Three M24 eye bolts clamp a granulator's lid shut, and each pivots on a 21.8 mm pin between two of these pieces, 26 mm apart, so 150 are needed a year. Measured from the corner where a vertical panel meets the underside of a knife bed, the pin's centre is 130 mm out and 9.5 mm down; the bed's underside runs 75 mm out from the panel, and a bar beyond it ends 100 mm out, with its lower edge 0.5 mm above that underside. The bolt's eye is 45 mm across and 25 mm wide, it pulls upward with 20 kN when tightened, and once slackened it swings outward and down between the pair.

Each piece takes half the pull, 10 kN, at 130 mm from the panel. That is 1.3 kN m where it joins the panel, so I make it 139.5 mm high there and let it taper toward the pin. In 9.5 mm S235 plate the bending stress is 1.3 kN m / (9.5 × 139.5² / 6) = 42 MPa there, even without counting the weld along the bed, and it stays under 50 MPa along the taper.

Round the 22 mm hole sits an ear of 27 mm radius. It leaves 16 mm of metal outside the hole and still clears the bar by about 5 mm. Pressure on the pin is 10 000 / (22 × 9.5) = 48 MPa.

Laser cutting gives this outline without tooling. The hole is drilled after welding, so that the two plates of a pair line up and the pin slides through both.

CAD program (CadQuery, mm):

```python
"""Swing lug. x runs outward and y upward; the corner between panel and bed is at (305, -60.5)."""

import cadquery as cq

T10 = 9.53
KNIFE_T = 20
BED_T = 50.5
SEAT = -KNIFE_T / 2
BED_LOW = SEAT - BED_T
PANEL_U = 305
SWING = (435, -70)
SWING_PIN = 22
LUG_R = 27
LUG_LOW = -200

outline = [(PANEL_U, BED_LOW), (PANEL_U, LUG_LOW), (PANEL_U + 15, LUG_LOW), (SWING[0] + 15, SWING[1] - 15), (SWING[0], BED_LOW)]

result = (
    cq.Workplane("XY")
    .polyline(outline)
    .close()
    .extrude(T10)
    .moveTo(*SWING)
    .circle(LUG_R)
    .extrude(T10)
    .moveTo(*SWING)
    .circle(SWING_PIN / 2)
    .cutBlind(T10)
)
```
